Two pump screws must turn together at 3,500 rpm without touching; a pair of gears keeps them in time. Design the one on the driven shaft.

Its mate is right-hand, with 46 teeth of normal module 3, 20° pressure angle, 16.6° helix and 36 mm face, at 144 mm centres. Backlash is 0.25 mm. The screws' flanks have 0.25 mm between them where the lead is 80 mm.

The shaft seat is 45 mm in diameter and runs 45 mm forward from a shoulder, which is the datum. The mate's teeth lie 7 to 43 mm forward. Screw heads reach 3.1 mm forward of the datum, 67 to 83 mm from the axis. The angle on the shaft is set at assembly with a feeler, to any value.

Torque is 18 N·m, 44 at the motor's peak. Oil splash lubricates the case. One per pump, 50 a year.

Timing accuracy matters more than strength here. At peak the teeth carry only 44 / 0.072 = 610 N, but the pitch line runs at π x 0.144 x 58.3 = 26 m/s. The teeth are hobbed in 31CrMoV9, nitrided for a hard surface and then ground.

The helix is left-hand. Over 36 mm of face it gives an overlap of 36 x sin 16.6° / (π x 3) = 1.09, so contact passes smoothly from tooth to tooth. The 0.25 mm backlash shifts the screw's flank by 0.25 x 80 / (π x 144) = 0.04 mm, well inside its gap.

A key would fix the angle. Instead, a recess 75 mm across and 24 mm deep takes a locking assembly, with its screws to the front.

The 70 mm hub stands 7 mm behind the teeth and meets the shaft's shoulder. It holds the rim 3.9 mm off the screw heads.

CAD program (CadQuery, mm):

```python
"""Driven gear.

z = 0 is the front face of the teeth, and z runs back to the shaft's shoulder, the datum, at z = 43.
"""

import math
import cadquery as cq

SIDES = (-1, 1)
SLIP = 0.04
LEAD_IN, EDGE = 1, 0.5  # chamfers where a fit begins, and on other machined edges
UNDERCUT = (2.5, 0.3, 0.8)  # DIN 509 E where a ground seat ends: width, depth, radius
CENTRES = 144
HALF = CENTRES / 2
GEAR_SEAT_D = 45
GEAR_HUB_D = 70
GEAR_HUB_L = 7
GEAR_FACE = 36
GEAR_MODULE, GEAR_TEETH, GEAR_BACKLASH = 3, 46, 0.25  # warmth, clamps, fits and run-out take up 0.17 of the backlash
GEAR_HELIX = math.degrees(math.acos(GEAR_MODULE * GEAR_TEETH / CENTRES))
CLAMP_D, CLAMP_L = 75, 24


def polar(r, angle):
    return r * math.cos(math.radians(angle)), r * math.sin(math.radians(angle))


def ground_seat(d, depth):
    """A bore up from z = 0 with a lead-in at its mouth and an undercut at its floor."""
    (width, deep, corner), r = UNDERCUT, d / 2
    return (
        cq.Workplane("XZ")
        .polyline([
            (0, 0),
            (r + LEAD_IN, 0),
            (r, LEAD_IN),
            (r, depth - width),
            (r + deep, depth - (width - 4 * deep)),
            (r + deep, depth),
            (0, depth),
        ])
        .close()
        .revolve(360, (0, 0), (0, 1))
        .faces(">Z").edges().fillet(corner)
    )


GEAR_TWIST = math.degrees(math.tan(math.radians(GEAR_HELIX)) / HALF)  # in 1 mm


def half_tooth(r):
    """The angle from a tooth's middle to its involute flank."""
    pressure = math.atan(math.tan(math.radians(20)) / math.cos(math.radians(GEAR_HELIX)))
    roll = math.acos(HALF * math.cos(pressure) / r)
    return math.degrees(math.pi / 2 / GEAR_TEETH - GEAR_BACKLASH / 4 / HALF + math.tan(pressure) - pressure - math.tan(roll) + roll)


def gear_section(plane):
    """Involute teeth, which the blank cuts to their height."""
    root, tip = HALF - 1.25 * GEAR_MODULE, HALF + 1.2 * GEAR_MODULE
    radii, step = [root + (tip - root) * k / 4 for k in range(5)], 360 / GEAR_TEETH
    section = plane.moveTo(*polar(root, -half_tooth(root)))
    for k in range(GEAR_TEETH):
        middle = k * step
        rising, falling = ([polar(r, middle + side * half_tooth(r)) for r in radii] for side in SIDES)
        section = (
            section
            .spline(rising[1:], includeCurrent=True)
            .threePointArc(polar(tip, middle), falling[-1])
            .spline(falling[-2::-1], includeCurrent=True)
            .threePointArc(polar(root, middle + step / 2), polar(root, middle + step - half_tooth(root)))
        )
    return section.close()


def gear_blank():
    return (
        cq.Workplane("XY")
        .circle(CENTRES / 2 + GEAR_MODULE)
        .extrude(GEAR_FACE)
        .edges("%CIRCLE").chamfer(LEAD_IN)
        .faces(">Z").workplane()
        .circle(GEAR_HUB_D / 2)
        .extrude(GEAR_HUB_L)
        .edges("%CIRCLE").edges(">>Z[-2]").edges(cq.selectors.RadiusNthSelector(0)).fillet(2)
        .faces(">Z").workplane()
        .hole(GEAR_SEAT_D + SLIP)
        .faces(">Z").edges().chamfer(EDGE)
        .cut(ground_seat(CLAMP_D, CLAMP_L))
    )


def make_drive_gear():
    length = GEAR_FACE + GEAR_HUB_L + 2
    teeth = (
        gear_section(cq.Workplane("XY", origin=(0, 0, -1)))
        .twistExtrude(length, GEAR_TWIST * length)
        .rotate((0, 0, 0), (0, 0, 1), -GEAR_TWIST)
    )
    return gear_blank().intersect(teeth)


result = make_drive_gear().mirror("XZ")
```
